This plate closes a robot's base and carries its tower. Origin: floor under the middle; x right, y rear, z up, mm. Underside z = 204.

- M6 posts below: (±123, 46), (±66, −76), (±168, 175), (±58, −203).
- M8 tower spacers above: (±120, −15), (±140, 170). Tower and cargo weigh 500 N; someone leaning adds 135 N at a spacer.
- Wheel driver below, M4 on 138 × 76 about (0, 0). Computer above, M4 on 144 × 60 about (0, 90); its warm air goes to a fan below, at the rear.
- Lidar above, M3: (±30, −183), (0, −130).
- Range sensors below, M3 pairs 26 apart: (±194, 0) along y; (±115, −207) and (±55, 211) along x.
- Cables pass at (37, −85), (−15, 190), (80, 180).

The covers leave 405 × 484; a sonar reaches back to y = −223. Mass matters. 3,000 a year.

Mass matters and the plate is large, so I use 4 mm aluminium 6061-T6: about 1.8 kg, where steel would weigh 5.3. It is flat and laser cut.

The outline is 400 × 436 with corners of radius 60. That reaches the outermost sensor screws at x = ±194 and stays 5 mm behind the sonar.

The tower's load has a short way to the posts: 28 mm from each rear spacer and 61 from each front one, so the plate needs no ribs. Driver and computer screw into tapped M4 holes, which saves loose nuts in a crowded base. Sensors and lidar have their own threads and get plain 3.4 holes.

Three 30 mm holes take cables with grommets. Four slots, 7 × 40, let the computer's warm air down to the fan.

CAD program (CadQuery, mm):

```python
"""Deck."""

import cadquery as cq

LIDAR_Y = -165
DOCK_X, DOCK_Y = 55, 211  # docking sensors
PLATE_T = 4
SPACERS = [(s * x, y) for x, y in ((120, -15), (140, 170)) for s in (-1, 1)]
CABLE_HOLE = 30
DECK_Z = 204
DECK_POSTS = [(-168, 175), (168, 175)]
NOSE_POSTS = [(-58, -203), (58, -203)]
ROCKER_X = 123
PIVOT_Y = -76
PIVOT_POST_X = 66
GUIDE_Y = 46
DRIVER_PITCH = (138, 76)
COMPUTER_Y = 90
COMPUTER_PITCH = (144, 60)
LIDAR_SCREWS = [(-30, LIDAR_Y - 18), (30, LIDAR_Y - 18), (0, LIDAR_Y + 35)]
BOTH = (-1, 1)


def grid(across, along):
    return [(i * across / 2, j * along / 2) for i in BOTH for j in BOTH]


GUIDES, PIVOT_POSTS = [(s * ROCKER_X, GUIDE_Y) for s in BOTH], [(s * PIVOT_POST_X, PIVOT_Y) for s in BOTH]
DECK_SEATS = GUIDES + PIVOT_POSTS + DECK_POSTS + NOSE_POSTS
DRIVER_SEATS = grid(*DRIVER_PITCH)
COMPUTER_SEATS = [(x, COMPUTER_Y + y) for x, y in grid(*COMPUTER_PITCH)]
RANGER_X, RANGER_PITCH = 194, 26
RANGER_SEATS = grid(2 * RANGER_X, RANGER_PITCH)
CLIFF_X = 115
CLIFF_Y = -207
RANGER_SEATS += [(s * x + k * RANGER_PITCH / 2, y) for x, y in ((CLIFF_X, CLIFF_Y), (DOCK_X, DOCK_Y)) for s in BOTH for k in BOTH]

DECK_WAYS = [(37, -85), (-15, 190), (80, 180)]  # cable holes

deck = (
    cq.Workplane("XY", origin=(0, 0, DECK_Z))
    .rect(400, 436)
    .extrude(PLATE_T)
    .edges("|Z")
    .fillet(60)
)
deck = (
    deck.faces(">Z")
    .workplane(origin=(0, 0, 0))
    .pushPoints(DECK_WAYS)
    .hole(CABLE_HOLE)
    .pushPoints(DECK_SEATS)
    .hole(6.6)
    .pushPoints(SPACERS)
    .hole(9)
    .pushPoints(DRIVER_SEATS + COMPUTER_SEATS)
    .hole(4)
    .pushPoints(LIDAR_SCREWS + RANGER_SEATS)
    .hole(3.4)
    .pushPoints([(30 + 14 * i, 180) for i in (-1.5, -0.5, 0.5, 1.5)])  # air from the computer to the fan
    .slot2D(40, 7, 90)
    .cutThruAll()
)

result = deck
```
